Operators must see the plate in a benchtop washer while droplets stay away from them. Design the hinged shield over it. Positions, in mm: x from the hinge's middle, y back from the deck's front edge, z up from the deck.

The hinge axis is at y 165.8, z 100. Its 140 mm leaf hangs against the shield's rear, with M3 screws at x 0 and ±57, 7.5 below the axis, into a 140 x 8 x 4 strip inside.

The deck ends at x -81.5; a console begins at x 86.5. Match its side view: front y -2, 38 high, then a 480 radius arc toward 102 high at y 168.

The plate's top is at z 48.4, from y 24. Its carrier, x -74.5 to 80.5, travels out at the rear. A drive crosses the right side from y 139, below z 20.

Opening takes one hand and at most 5 N. Wiped with 70% ethanol; 1,500 a year.

Smoked polycarbonate keeps the plate in view and is tough enough for a part that is swung daily. It is injection moulded with 2.5 mm walls and 1° of draft.

Front, top and left wall are whole. A full right wall would block the drive and a full rear wall the carrier, so only 15 mm rims remain there. The rear rim takes the three hinge screws. Both openings run out at the lower edge, so the mould's core forms them; the hinge holes need side pins.

The shield weighs about 0.16 kg, with its centre roughly halfway between hinge and front, so lifting it takes about 0.16 x 9.81 / 2 = 0.8 N. A hollow lip, about 80 mm wide, bulges 6 mm from the front's lower edge for the fingers.

Two posts in the front corners end 2 mm above the deck and are bored for push-in rubber bumpers, on which the closed shield rests. Every lower edge that lies over the deck ends 1 mm above it: the right rim, the rear left corner and the inner 0.5 mm of the front wall. At deck height they would have no gap, and hard plastic would land together with the rubber.

The model, in CadQuery:

```python
"""Mist shield. The hinge's middle is at x = -98.5, the deck's front edge at y = 0 and its top at z = 56."""

import math
import cadquery as cq

CLEAR = {3: 3.4, 4: 4.5}  # clearance holes
WALL, DRAFT, SHUT_OFF = 2.5, 1, 3
LEAN = math.tan(math.radians(DRAFT))
WIDTH, DECK = 360, 56
NOSE, KNEE, CREST, ROOF, ARC_R = -2, 94, 168, 158, 480
CHORD = cq.Vector(CREST - NOSE, ROOF - KNEE)
ARC_C = (
    cq.Vector(NOSE, KNEE)
    + CHORD * 0.5
    + cq.Vector(CHORD.y, -CHORD.x).normalized() * math.sqrt(ARC_R**2 - CHORD.Length**2 / 4)
)
SHIELD_X, SHIELD_RIM = (-183, -14), 15
SHIELD_MID = sum(SHIELD_X) / 2
KNUCKLE = 4.4
LEAF_T = 1
LEAF_HOLE = 7.5
HINGE = (SHIELD_MID, CREST - KNUCKLE / 2, 156)
MOVING_HOLES = (-57, 0, 57)
BUMPERS = [(SHIELD_X[0] + 9.5, 4.5), (SHIELD_X[1] - 5.9, 4.5)]


def drafted(xs, ys, zs, taper=DRAFT):
    """A block that narrows from the first height to the second."""
    return (
        cq.Workplane("XY", origin=(sum(xs) / 2, sum(ys) / 2, zs[0]))
        .rect(xs[1] - xs[0], ys[1] - ys[0])
        .extrude(zs[1] - zs[0], taper=taper)
    )


def span(size, middle=0):
    return middle - size / 2, middle + size / 2


def pins(under=16, over=1):
    """The room of the shield screws' clearance holes, from under their heads to over them."""
    x, y, z = HINGE
    return (
        cq.Workplane("XZ", origin=(x, y + LEAF_T - KNUCKLE / 2 + over, z))
        .pushPoints([(hole, -LEAF_HOLE) for hole in MOVING_HOLES])
        .circle(CLEAR[3] / 2)
        .extrude(under + over)
        .rotate(HINGE, (x + 1, y, z), DRAFT)
    )


def under_arc(inset):
    """All that lies under the side view's arc, less an inset."""
    y, z, r = ARC_C.x, ARC_C.y, ARC_R - inset
    return (
        cq.Workplane("YZ")
        .moveTo(y, z - r)
        .threePointArc((y - r, z), (y, z + r))
        .lineTo(y + ARC_R, z + r)
        .lineTo(y + ARC_R, z - r)
        .close()
        .extrude(WIDTH, both=True)
    )


def hood(xs, rear, inset=0):
    """The solid form of the shield; with an inset, the room inside."""
    return (
        drafted((xs[0] + inset, xs[1] - inset), (NOSE + inset, rear - inset), (DECK, ROOF - inset))
        .intersect(under_arc(inset))
        .edges()
        .filter(lambda e: e.Center().z > DECK + 1)
        .fillet(3.5 - inset)
    )


def finger_lip(inset=0):
    """A shallow scoop on the shield's front, 80 wide, 13 high and 6 deep."""
    middle = cq.Plane(origin=(SHIELD_MID, NOSE + 130, DECK - 55), xDir=(0, 1, 0), normal=(0, 0, 1))
    block = drafted(span(110, SHIELD_MID), (NOSE - 9, NOSE + WALL + inset), (DECK, DECK + 25), 0)
    return cq.Workplane(middle).sphere(146.5 - inset).intersect(block)


SHIELD_REAR = CREST - KNUCKLE + (HINGE[2] - DECK) * LEAN


def shield_form(inset=0):
    return hood(SHIELD_X, SHIELD_REAR, inset).union(finger_lip(inset))


def shield_opening():
    """Leaves the left wall whole, and a rim at the right and the rear."""
    return drafted(
        (SHIELD_X[0] + 7, 0), (NOSE + SHIELD_RIM, CREST + 9), (DECK, ROOF), SHUT_OFF
    ).intersect(under_arc(SHIELD_RIM))


def bumper_post(x, y):
    """A square-cornered post that widens upwards."""
    low, high = DECK + 2, KNEE + 10
    depth = y + 3.75 - NOSE
    growth = 2 * (high - low) * math.tan(math.radians(0.6))
    return (
        cq.Workplane("XY", origin=(x, NOSE + depth / 2, low))
        .rect(7.5, depth)
        .workplane(offset=high - low)
        .rect(7.5 + growth, depth + growth)
        .loft(ruled=True)
    )


shield = shield_form().cut(shield_form(WALL)).cut(shield_opening())

# edges over the deck end 1 above it, so that only the bumpers land
shield = shield.cut(drafted((-WIDTH / 2, 0), (0, CREST), (DECK, DECK + 1), SHUT_OFF))

# seats of the bumpers
post_room = hood(SHIELD_X, SHIELD_REAR, WALL / 2)
for x, y in BUMPERS:
    bore = cq.Solid.makeCone(2.4, 2.05, 35, cq.Vector(x, y, DECK + 2))
    shield = shield.union(bumper_post(x, y).intersect(post_room)).cut(cq.Workplane(obj=bore))

shield = shield.cut(pins())

result = shield
```
